Inside a vacuum gauge's cover, bored 76 mm, a closed-ended shell must part a 100 °C oven, 66 mm across its foam, from two circuit boards and carry them. With heights from the base plate's underside, its end lies above 62.2 mm and takes three 4.2 mm press-in standoffs at 27.5 mm radius (90°, 210°, 330°), grommets for 6 mm holes in 1.2 mm sheet at (3, 0), (13.5, 0), (−16.5, 0) and (17, 17), and a 13.9 mm sliding post at (0, −15) that may push sideways with 143 N; M2.5 threads hold it 7.3 mm up at 33.75 mm radius (60°, 180°, 300°), and 5.5 mm bushes reach in to 33.8 mm radius, 5.2 mm up (0°, 120°, 240°). It must shift 1.5 mm either way along the axis before fixing, clear of the 1.2 mm base plate; 3,000 a year.

A deep round shell with a closed end suits spinning: 5052-H32 forms well, and 3,000 a year need only a mandrel. The sheet is 1.21 mm, as the grommets ask. The inside corner is 2.5 mm, about two thicknesses, so the metal can flow round it.

The bore is 68 mm, which slides over the foam with 1 mm to spare and lies 0.25 mm outside the threaded tabs. Outside it measures 70.4 mm and leaves 2.8 mm of air to the cover.

The rim stops 1.5 mm above the base plate, so the can may move down as well as up. For the same reason its three M2.5 screws sit in slots 2.8 mm wide, open at the rim and 7.5 mm long. Between them, notches 6.35 mm wide clear the 5.5 mm bushes throughout that travel.

The post runs in a 14 mm hole, 0.05 mm clear a side. Its push bears on the edge with 143/(14 × 1.21) = 8.4 MPa, which the bare sheet takes without a collar.

The part in build123d (millimetres):

```python
"""Inner can, its closed end up. z = 0 is its open rim, 2.7 above the base plate's underside."""

from math import cos, radians, sin
from build123d import *

COVER_L = 91
COVER_WALL = 1.5
SHEET = 1.21
OUTER_TABS = (0, 120, 240)
INNER_TABS = (60, 180, 300)
FREE_D = 30
DISC_D, RING_D = 12, FREE_D - 3  # two round electrodes of the sensor in the oven; they set where its leads pass through the can's end
LEADS = [(DISC_D / 4, 0), (RING_D / 2, 0), (-16.5, 0)]
WALL_R = 24
DUCT_ANGLE = 45
STEADY_AT = (0, -15)
STEADY_D = 14
CAN_BORE, CAN_CORNER, CAN_Z, STANDOFF_D = 68, 2.5, 2.7, 4.2
CAN_NOTCH_W, CAN_NOTCH_L, CAN_SLOT_W = 6.35, 7.5, 2.8  # the slots let the can move 1.5 each way, to bring the connector to the cover
GROMMET_HOLE = 6
DSUB_H = 7.1
BOARD_T = 1.6
BOARD_POST_R = 27.5
BOARD_POSTS = (90, 210, 330)
STANDOFF_L = 6
SPACER_L = 11
END_Z = COVER_L - COVER_WALL
MAIN_Z = END_Z - DSUB_H - BOARD_T
SIGNAL_Z = MAIN_Z - SPACER_L - BOARD_T
PARTITION_Z = SIGNAL_Z - STANDOFF_L
UP = (Align.CENTER, Align.CENTER, Align.MIN)


def polar(r, angle, centre=(0, 0)):
    return centre[0] + r * cos(radians(angle)), centre[1] + r * sin(radians(angle))


DUCT_AT = polar(WALL_R, DUCT_ANGLE)
GROMMETS = [DUCT_AT, *LEADS]

depth, outside = PARTITION_Z - CAN_Z, CAN_BORE / 2 + SHEET
with BuildPart() as can:
    Cylinder(outside, depth + SHEET, align=UP)
    fillet(can.edges().sort_by(Axis.Z)[-1], CAN_CORNER + SHEET)
    offset(amount=-SHEET, openings=can.faces().sort_by(Axis.Z)[0])
    for angles, width in ((OUTER_TABS, CAN_NOTCH_W), (INNER_TABS, CAN_SLOT_W)):
        with PolarLocations(outside, 3, angles[0]):
            Box(4 * SHEET, width, CAN_NOTCH_L, align=UP, mode=Mode.SUBTRACT)
    with BuildSketch(Plane.XY.offset(depth)):
        with PolarLocations(BOARD_POST_R, 3, BOARD_POSTS[0]):
            Circle(STANDOFF_D / 2)
        with Locations(GROMMETS):
            Circle(GROMMET_HOLE / 2)
        with Locations(STEADY_AT):
            Circle(STEADY_D / 2)
    extrude(amount=SHEET, mode=Mode.SUBTRACT)

result = can.part
```
